- Houses a worm and wheel in each of two therapy-machine drives: 500 a year.
- Datum: output axis z, mid-plane z = 0. The worm axis runs along x at y = 36.
- Two bearing lids, spigot 59.97 mm, seat on faces at z = ±20; M4 screws on 35 mm radius at 30, 150, 210 and 330°.
- Worm bearings: 26 × 8 mm from x = −26 to −18, and 28 × 7 mm from x = 34.5 to 41.5. The worm is 21 mm over its thread and enters from +x.
- A motor bracket bears at x = 40, M4 at y = 51.5 and −23.5, z = ±15.5.
- Cover screws M3 at (0, 48), (−48, 0), (34, −34), both faces.
- Circuit-board posts M3 at x = ±19, z = ±15, on a face at y = −40.
- Covers leave 59 mm radius round z, and for x > 0 a channel from y = 17 to 57.
- Worm thrust up to 1.7 kN either way; filled with grease.

Gear mesh depends on where the worm sits relative to the output bore, so one solid 6061 block holds both. It is 40 mm thick, with a 60 mm bore right through for the lids.

All the worm's seats are bored from the +x face, stepping down from 28 to 26.5, 25.98 and 20 mm, which keeps them in line. The 26.5 mm stretch lets the smaller bearing pass freely to its press seat. The last 20 mm bore leaves a shoulder that touches only the outer ring, and its 3 mm depth gives a puller room. It ends inside the metal, so grease can't leave there.

The worm bore breaks into the 60 mm bore, which is where the teeth meet. Outside, the outline follows worm and wheel, with a lug for the cover screw at (−48, 0), and stays within the covers.

Milling suits 500 a year and gives bearing fits without a casting to machine afterwards.

The model, in build123d:

```python
"""Gear case."""

import math
from functools import cache
from build123d import *

SHELL_SCREWS = [(0, 48), (-48, 0), (34, -34)]
MODULE = 1.5
TEETH = 36
WORM_D = 18
WORM_Y = (MODULE * TEETH + WORM_D) / 2
FAR_BEARING = (10, 26, 8)
NEAR_BEARING = (15, 28, 7)
FAR_BEARING_X = -26
NEAR_BEARING_X = 34.5
WORM_BORE_D = 26.5
FAR_RELIEF_D = 20
FAR_RELIEF_L = 3
CASE_HALF, CASE_FACE, CASE_TOP, CASE_BOTTOM, CASE_BORE = 20, 40, 56, -40, 60
CASE_OUTLINE = {(CASE_FACE, CASE_BOTTOM): 6, (CASE_FACE, CASE_TOP): 0, (24, CASE_TOP): 6, (14, 53): 9, (-27, 53): 6, (-32, 47): 6, (-32, 29): 9, (-40, 7): 9,
                (-53, 5): 4, (-53, -5): 4, (-40, -7): 9, (-36, -21): 6, (-24, CASE_BOTTOM): 6}
LID_SCREWS = [(35 * math.cos(math.radians(a)), 35 * math.sin(math.radians(a))) for a in (30, 150, 210, 330)]
BRACKET_SCREWS = [(y, s * 15.5) for y in (51.5, -23.5) for s in (1, -1)]
DRIVE_BOARD_HOLES = (38, 30)
PRESS = 0.02  # the 26 mm bearing's seat is this much under size; the 28 mm bearing's is not
PITCH = {2: 0.4, 3: 0.5, 4: 0.7, 5: 0.8, 6: 1, 8: 1.25, 10: 1.5, 12: 1.75}
CORE = {2: 1.6, 3: 2.5, 4: 3.3, 5: 4.2, 6: 5, 8: 6.8, 10: 8.5, 12: 10.2}
HIGH = (Align.CENTER, Align.CENTER, Align.MAX)
CUT = Mode.SUBTRACT


def grid(size):
    """The four corners of a hole pattern."""
    return [(sx * size[0] / 2, sy * size[1] / 2) for sx in (-1, 1) for sy in (-1, 1)]


def facing(point, out, x=None):
    """A place on a face, with z pointing out of it."""
    return Plane(point, x_dir=x, z_dir=out).location


def bore(d, depth):
    """A plain hole, down from each of the current places."""
    Cylinder(d / 2, depth, align=HIGH, mode=CUT)


def tapped(d, depth):
    """A blind thread, with the tap drill two pitches deeper."""
    bore(d, depth)
    bore(CORE[d], depth + 2 * PITCH[d])


def on_worm_axis(x, way=1):
    return facing((x, WORM_Y, 0), (way, 0, 0), (0, -1, 0))


DRIVE_BOARD_SCREWS = grid(DRIVE_BOARD_HOLES)


@cache
def make_gear_case():
    with BuildPart() as case:
        with BuildSketch() as outline:
            Polygon(*CASE_OUTLINE, align=None)
            for corner, radius in CASE_OUTLINE.items():
                if radius:
                    fillet(outline.vertices().sort_by_distance(corner)[0], radius)
            Circle(CASE_BORE / 2, mode=CUT)
        extrude(amount=CASE_HALF, both=True)
        chamfer([e for e in case.edges().filter_by(GeomType.CIRCLE) if abs(e.radius - CASE_BORE / 2) < 0.01], 0.4)
        with Locations(on_worm_axis(CASE_FACE)):
            bore(FAR_RELIEF_D, CASE_FACE - FAR_BEARING_X + FAR_RELIEF_L)  # room for a puller; the shoulder touches the outer ring only
            bore(FAR_BEARING[1] - PRESS, CASE_FACE - FAR_BEARING_X)
            bore(WORM_BORE_D, CASE_FACE - FAR_BEARING_X - FAR_BEARING[2])
            bore(NEAR_BEARING[1], CASE_FACE - NEAR_BEARING_X + 1)
            Cone(NEAR_BEARING[1] / 2, NEAR_BEARING[1] / 2 + 0.4, 0.4, align=HIGH, mode=CUT)
        for s in (1, -1):
            with Locations(*[facing((x, y, s * CASE_HALF), (0, 0, s)) for x, y in LID_SCREWS]):
                tapped(4, 10.5)
            with Locations(*[facing((x, y, s * CASE_HALF), (0, 0, s)) for x, y in SHELL_SCREWS]):
                tapped(3, 7)
        with Locations(*[facing((CASE_FACE, y, z), (1, 0, 0)) for y, z in BRACKET_SCREWS]):
            tapped(4, 9.5)
        with Locations(*[facing((x, CASE_BOTTOM, z), (0, -1, 0)) for x, z in DRIVE_BOARD_SCREWS]):
            tapped(3, 7)
    return case.part


result = make_gear_case()
```
